This shaft carries and drives one wheel of a robot car. Positions run along its axis, from the housing's joint towards the wheel.

Plain plastic bores will be made to suit it, from -8.8 to -1.45 and from 8.7 to 11.6. Both ends follow the TT hobby pattern: 5.4 mm round with two flats 3.7 mm apart, about 37 mm tip to tip, the wheel's end at 19 and its hub starting at 12.8. An idling gear turns on the shaft between -1.3 and 5.15. The last step, 1:3.4, comes from a pinion of 10 teeth, module 0.5, 20°, shift 0.5, on an axis 11.25 mm away, at 4.8 to 8.55.

The wheel puts 2 N on it at 23.2 and takes up to 80 N mm at stall, at most 220 rpm. Greased once. We need 60,000 a year.

Moulding the last gear in one with the shaft saves a joint that would have to pass 80 N mm. Acetal suits both teeth and journals.

The gear has 34 teeth without shift; the pinion's shift brings the centres from 11 to 11.25 mm. Its 2.9 mm face takes 80/8.5 = 9.4 N. A 7.5 mm shoulder from 5.3 to 8.55 locates the shaft between the idling gear and the housing, with 0.15 mm at each side.

From each 5.4 mm end the shaft grows towards the gear with its draft, so it leaves the mould both ways. The flats are 7.5 mm long and start just inside the outer bore. There the wheel's 2 N, 11.7 mm out, bends a section of about 11 mm³ with 2 MPa, and the stall torque twists it with about 80/18 = 4.4 MPa.

A tapered hole, 1.9 mm at its mouth, goes in 17.5 mm from each end and evens the wall, against sink marks and bending as it cools.

The part in build123d (millimetres):

```python
"""Output shaft."""

from collections import namedtuple
from math import acos, cos, degrees, pi, radians, sin, tan
from build123d import *

UP = (Align.CENTER, Align.CENTER, Align.MIN)
DRAFT = 0.6  # mouldings, degrees
LEAN = tan(radians(DRAFT))
LEAD_IN = 0.3
CASE_OUT = 10
CASE_IN = 8.8
CASE_WALL = 1.3
END_PLAY = 0.15
MODULE = 0.5
PRESSURE = radians(20)
BACKLASH = 0.06  # comes off the wheels
ROOT_FLARE = 0.1  # a tooth's foot is this much wider on each side, under its mate's tip
Gear = namedtuple("Gear", "teeth shift tip_r root_r thinned")
OUTPUT_WHEEL = Gear(34, 0, 9.15, 7.9, BACKLASH)
OUTPUT_Z = (5.4, 8.3)
SECOND_TOP = 5.15
OUTPUT_HUB_D = 7.5
SHAFT_D, SHAFT_FLATS = 5.4, 3.7
SHAFT_OUT = 9
SHAFT_ENDS = (-CASE_IN - SHAFT_OUT, CASE_OUT + SHAFT_OUT)
SHAFT_FLAT_L = 7.5
SHAFT_CORE_D, SHAFT_CORE_L = 1.9, 17.5  # cored from both ends, to even the wall


def polar(r, angle):
    return r * cos(radians(angle)), r * sin(radians(angle))


def post(d, z0, z1):
    """A drafted round boss or core pin, d across at its tip z1 and wider at its root z0."""
    height = abs(z1 - z0)
    with BuildPart() as part:
        with Locations(Pos(0, 0, z0) * Rot(0 if z1 > z0 else 180, 0, 0)):
            Cone(d / 2 + height * LEAN, d / 2, height, align=UP)
    return part.part


def base_r(gear):
    return MODULE * gear.teeth / 2 * cos(PRESSURE)


def half_tooth(gear, r):
    """Half the angle, in radians, that a tooth takes at radius r: an involute, radial under the base circle."""
    thickness = MODULE * (pi / 2 + 2 * gear.shift * tan(PRESSURE)) - gear.thinned
    angle = acos(min(base_r(gear) / r, 1))
    return thickness / (MODULE * gear.teeth) + tan(PRESSURE) - PRESSURE - tan(angle) + angle


def spur(gear, gap_first=False):
    """An involute spur gear's outline, with a tooth or a gap on +x."""
    foot = gear.root_r + ROOT_FLARE
    start = max(foot, base_r(gear))
    radii = [gear.root_r, *[foot] * (foot < start), *[start + (gear.tip_r - start) * (k / 4) ** 2 for k in range(5)]]
    halves = [degrees(half_tooth(gear, r) + ROOT_FLARE / r * (r == gear.root_r)) for r in radii]
    step = 360 / gear.teeth
    with BuildSketch() as outline:
        with BuildLine():
            for k in range(gear.teeth):
                middle = step * (k + gap_first / 2)
                rising, falling = ([polar(r, middle + s * half) for r, half in zip(radii, halves)] for s in (-1, 1))
                for flank in (rising, falling):
                    Polyline(*flank[:-4])
                    ThreePointArc(*flank[-5:-2])
                    ThreePointArc(*flank[-3:])
                Line(rising[-1], falling[-1])
                Line(falling[0], polar(gear.root_r, middle + step - halves[0]))
        make_face()
    return outline.sketch


inner, outer = SHAFT_ENDS
thrust = (SECOND_TOP + END_PLAY, CASE_OUT - CASE_WALL - END_PLAY)
with BuildPart() as shaft:
    add(post(SHAFT_D, thrust[0], inner))
    with Locations((0, 0, thrust[0])):
        Cylinder(OUTPUT_HUB_D / 2, thrust[1] - thrust[0], align=UP)
    add(post(SHAFT_D, thrust[1], outer))
    chamfer(shaft.edges().group_by(Axis.Z)[0] + shaft.edges().group_by(Axis.Z)[-1], LEAD_IN)
    with BuildSketch(Plane.YZ):
        for end, root in ((inner, inner + SHAFT_FLAT_L), (outer, outer - SHAFT_FLAT_L)):
            with BuildLine():
                Polyline((SHAFT_FLATS / 2, end), (SHAFT_FLATS / 2 + SHAFT_FLAT_L * LEAN, root), (SHAFT_D, root), (SHAFT_D, end), close=True)
            make_face()
        mirror(about=Plane.YZ)
    extrude(amount=SHAFT_D, both=True, mode=Mode.SUBTRACT)
    with BuildSketch(Plane.XY.offset(OUTPUT_Z[0])):
        add(spur(OUTPUT_WHEEL))
    extrude(amount=OUTPUT_Z[1] - OUTPUT_Z[0])
    for end, way in ((inner, 1), (outer, -1)):
        add(post(SHAFT_CORE_D - 2 * SHAFT_CORE_L * LEAN, end, end + way * SHAFT_CORE_L), mode=Mode.SUBTRACT)

result = shaft.part
```
